Landing legs for a drone of up to 25 kg, 60 pieces a year: each spans from the left skid to the right one, and two share the load. Heights are from the ground, widths from the centre line. The piece lies under a flat belly at 333.5 mm and is held there by 14 mm long clamps at ±78 mm. Each foot enters a 10.1 mm bore, 31 mm deep, that leans 8° outward towards the ground and aims at the skid's axis, 8.5 mm up and 325.5 mm out; an M3 cross bolt sits 33 mm from that axis. A camera head swings within 150 mm of the centre below 250 mm height. Standing puts 61 N on each foot, and landings come at up to 0.5 m/s, outdoors.

A leg this long and slim works as a spring, so it wants a high yield stress. I take 42CrMo4 tube, 10 × 0.8 mm, bend and drill it soft, then harden it to 46 HRC and paint it.

Standing, 61 N acts 240 mm outside the clamp's edge: 14.7 N·m / 49.3 mm³ = 300 MPa. Landing at 0.5 m/s brings 1.6 J to each arch. The energy that a spring can store rises with the square of its yield stress, which is why the tube isn't left soft.

Both legs are one tube, so there is no joint at the belly, where bending is greatest. The middle is straight for 110 mm each way, which seats it in both clamps. A 40 mm bend turns it down 32°, and a wide 372 mm bow carries it on to 82°, well outside the camera's space. The last 29 mm is straight, to enter the foot's bore, and is cross-drilled 3.4 mm.

The model, in CadQuery:

```python
"""Leg arch. A left and a right leg in one bow."""

import math
import cadquery as cq

CLEAR = {2: 2.4, 3: 3.4, 4: 4.5}  # clearance holes, ISO 273 medium
BELLY_Z = 335
BELLY_T = 1.5
LEG_D = 10
LEG_WALL = 0.8
KNEE_X = 122
KNEE_R = 40
KNEE_ANGLE = 32
LEG_STRAIGHT = 20
LEG_R = 372
LEG_ANGLE = 82
LEG_Z = BELLY_Z - BELLY_T - LEG_D / 2
CAP_D = 17
SKID_Z = CAP_D / 2
TEE_HEAD_D = 19
TEE_D = 14
TEE_SEAT = 11
TEE_BOLT = 33


def sin(angle):
    return math.sin(math.radians(angle))


def cos(angle):
    return math.cos(math.radians(angle))


KNEE_FLAT = KNEE_X - KNEE_R * math.tan(math.radians(KNEE_ANGLE / 2))
ANKLE_X = KNEE_FLAT + KNEE_R * sin(KNEE_ANGLE) + LEG_STRAIGHT * cos(KNEE_ANGLE) + LEG_R * (sin(LEG_ANGLE) - sin(KNEE_ANGLE))
ANKLE_Z = LEG_Z - KNEE_R * (1 - cos(KNEE_ANGLE)) - LEG_STRAIGHT * sin(KNEE_ANGLE) - LEG_R * (cos(KNEE_ANGLE) - cos(LEG_ANGLE))
SHIN = (ANKLE_Z - SKID_Z) / sin(LEG_ANGLE)  # from the end of the arc to the skid's axis
SKID_X = ANKLE_X + SHIN * cos(LEG_ANGLE)
FOOT = cq.Location((SKID_X, 0, SKID_Z), (0, LEG_ANGLE - 90, 0))
TEE_HOLES = [
    cq.Location((TEE_D / 2, 0, TEE_BOLT), (0, 90, 0)),
    cq.Location((TEE_HEAD_D / 2, 0, 0), (0, 90, 0)),
]

path = (
    cq.Workplane("XZ")
    .moveTo(0, LEG_Z)
    .lineTo(KNEE_FLAT, LEG_Z)
    .tangentArcPoint((KNEE_R * sin(KNEE_ANGLE), -KNEE_R * (1 - cos(KNEE_ANGLE))))
    .line(LEG_STRAIGHT * cos(KNEE_ANGLE), -LEG_STRAIGHT * sin(KNEE_ANGLE))
    .tangentArcPoint((LEG_R * (sin(LEG_ANGLE) - sin(KNEE_ANGLE)), -LEG_R * (cos(KNEE_ANGLE) - cos(LEG_ANGLE))))
    .line((SHIN - TEE_SEAT) * cos(LEG_ANGLE), -(SHIN - TEE_SEAT) * sin(LEG_ANGLE))
)

bolt_hole = cq.Workplane(cq.Plane(FOOT * TEE_HOLES[0])).circle(CLEAR[3] / 2).extrude(-TEE_D)

arch = (
    cq.Workplane("YZ", origin=(0, 0, LEG_Z))
    .circle(LEG_D / 2)
    .circle(LEG_D / 2 - LEG_WALL)
    .sweep(path)
    .cut(bolt_hole)
    .mirror("YZ", union=True)
)

result = arch
```
